- Ends a drone's rotor arm at its folding hinge. Hands fold it; a nut locks it for flight.
- Datum: x outward along the arm's axis, y toward the fold. Hinge pin, 8 mm, at x = 0, y = 13.
- The fork's gap leaves 24.4 for this part between friction washers of 18 mm. Its floor is at x = -17, and its ends, 52 across, at x = 14. On the side away from the fold a web closes the gap at y = -22.5, with 6.5 mm corners.
- A disc spring on the pin presses the washers on this part with 1,450 N, to brake the fold.
- The pin must carry no bending in flight. The fold ends on a stop at 110 degrees.
- Carbon tube 40 × 37, starting at x = 40.
- The nut's lip has a 45.2 bore and pulls toward the fork; its thread's core is 53.85. Its O-ring, bore 44.5, should drag at x = 23 to 39 and at 85, and run free between.
- An 11 mm cable sleeve passes the pin and enters the tube; it slides in an 18 mm bush.
- Load: 230 N across the arm at x = 565.
- Spray mist and grit. 1,800 a year.

The nut needs something to pull on, and that settles the form: a 53.4 mm collar from x = 14 to 20 that seats on the fork's ends, with a 45 mm barrel behind it for the lip. It is turned from 6061-T6, the tongue is milled, and all is hard anodised against the sliding nut.

The tongue is 24 thick. An 18 mm channel, open toward the fold, lets the cables pass the pin and leaves two 3 mm plates. A 16 mm spacer, 17.8 long, is glued between them round the pin and bears the spring's force. Their eyes are 8.2 mm, so collar and nut take the bending.

The tube sits in a 40.1 mm socket, 62 long, glued and cross-bolted at x = 92 on flat seats. Between x = 42 and 82 the barrel is waisted to 44.2, where the O-ring runs free. That is also the weakest ring: 120 N m over 2,734 mm³ gives 44 MPa, without the tube's help.

A flat across the collar lands on the fork's floor at 110 degrees.

CAD program (CadQuery, mm):

```python
"""Arm root."""

import math
import cadquery as cq

CLEAR = {3: 3.4, 4: 4.5, 5: 5.5}  # clearance holes
TUBE_D = 40
TUBE_START = 40
PIN_Y = 13
PIN_EYE = 8.2
FORK_FLOOR = -17
FORK_END = 14
TONGUE_W, TONGUE_END, TONGUE_YS, TONGUE_R, TONGUE_TIP_R, TONGUE_BACK_R = 24, -16, (-21, 22), 12, 6, 9
CHANNEL_W, CHANNEL_BACK, CHANNEL_R, CHANNEL_RELIEF = 18, -16, 5, 6  # its back wall ends short and blunt, away from the leads
COLLAR_D, COLLAR_END, BARREL_D, BARREL_END, ROOT_HOLLOW_D, GLUE_PLAY = 53.4, 20, 45, 102, 34, 0.1
FOLD_STOP = 110  # folded so far, a flat on the collar lies on the fork's floor
WAIST_D, WAIST_XS, WAIST_RAMP = 44.2, (42, 82), 2  # the nut's O-ring drags over the whole thread and when parked, and runs free between
ROOT_BOLT_X, ROOT_SEAT_D, ROOT_SEAT_AF, ROOT_FLOOR = 92, 9, 43.4, 22
LEAD_IN = 0.5


def sin(angle):
    return math.sin(math.radians(angle))


def cos(angle):
    return math.cos(math.radians(angle))


def stop_flat_y(x):
    """Height at x of the fork's floor, as the folded root sees it."""
    return PIN_Y + (x * cos(FOLD_STOP) - FORK_FLOOR) / sin(FOLD_STOP)


socket, barrel, collar, way, waist = (TUBE_D + GLUE_PLAY) / 2, BARREL_D / 2, COLLAR_D / 2, CHANNEL_W / 2, WAIST_D / 2
tongue_length, tongue_depth = FORK_END - TONGUE_END, TONGUE_YS[1] - TONGUE_YS[0]

plan = (
    cq.Workplane("XY", origin=(TONGUE_END, TONGUE_YS[0], 0))
    .box(tongue_length, tongue_depth, 2 * TONGUE_W, centered=(False, False, True))
    .edges("|Z and <X and <Y").fillet(TONGUE_R)
    .edges("|Z and <X and >Y").fillet(TONGUE_TIP_R)
)
channel = (
    cq.Workplane("XY", origin=(TONGUE_END, CHANNEL_BACK, 0))
    .box(tongue_length, COLLAR_D, CHANNEL_W, centered=(False, False, True))
    .edges("|X and <Y").fillet(CHANNEL_R)
)
relief = (
    cq.Workplane("XY", origin=(TONGUE_END, 0, 0))
    .box(CHANNEL_RELIEF, COLLAR_D, CHANNEL_W, centered=(False, True, True))
)
tongue = (
    cq.Workplane("XY", origin=(TONGUE_END, TONGUE_YS[0], 0))
    .box(tongue_length, tongue_depth, TONGUE_W, centered=(False, False, True))
    .edges("|X and <Y").fillet(TONGUE_BACK_R)
    .intersect(plan)
    .cut(channel)
    .cut(relief)
)

root = (
    cq.Workplane("XZ")
    .polyline([
        (FORK_END, way), (FORK_END, collar - LEAD_IN), (FORK_END + LEAD_IN, collar), (COLLAR_END - LEAD_IN, collar), (COLLAR_END, collar - LEAD_IN), (COLLAR_END, barrel),
        (WAIST_XS[0], barrel), (WAIST_XS[0] + WAIST_RAMP, waist), (WAIST_XS[1] - WAIST_RAMP, waist), (WAIST_XS[1], barrel),
        (BARREL_END - LEAD_IN, barrel), (BARREL_END, barrel - LEAD_IN), (BARREL_END, socket + LEAD_IN), (BARREL_END - LEAD_IN, socket), (TUBE_START, socket),
        (TUBE_START, ROOT_HOLLOW_D / 2), (ROOT_FLOOR, ROOT_HOLLOW_D / 2), (ROOT_FLOOR, way),
    ])
    .close()
    .revolve(360, (0, 0, 0), (1, 0, 0))
)

# the stop flat, across the collar
toe, heel = stop_flat_y(FORK_END), stop_flat_y(COLLAR_END)
stop_flat = (
    cq.Workplane("XY")
    .polyline([(FORK_END, toe), (COLLAR_END, heel), (COLLAR_END, COLLAR_D), (FORK_END, COLLAR_D)])
    .close()
    .extrude(collar, both=True)
)
root = root.cut(stop_flat).union(tongue)

pin_eye = cq.Workplane("XY").center(0, PIN_Y).circle(PIN_EYE / 2).extrude(collar, both=True)
bolt_hole = cq.Workplane("XY").center(ROOT_BOLT_X, 0).circle(CLEAR[4] / 2).extrude(collar, both=True)
root = root.cut(pin_eye).cut(bolt_hole)

# flat seats for head and nut
seat = (
    cq.Workplane("XY", origin=(ROOT_BOLT_X, 0, ROOT_SEAT_AF / 2))
    .circle(ROOT_SEAT_D / 2)
    .extrude(BARREL_D - ROOT_SEAT_AF)
)
root = root.cut(seat).cut(seat.mirror("XY"))

result = root
```
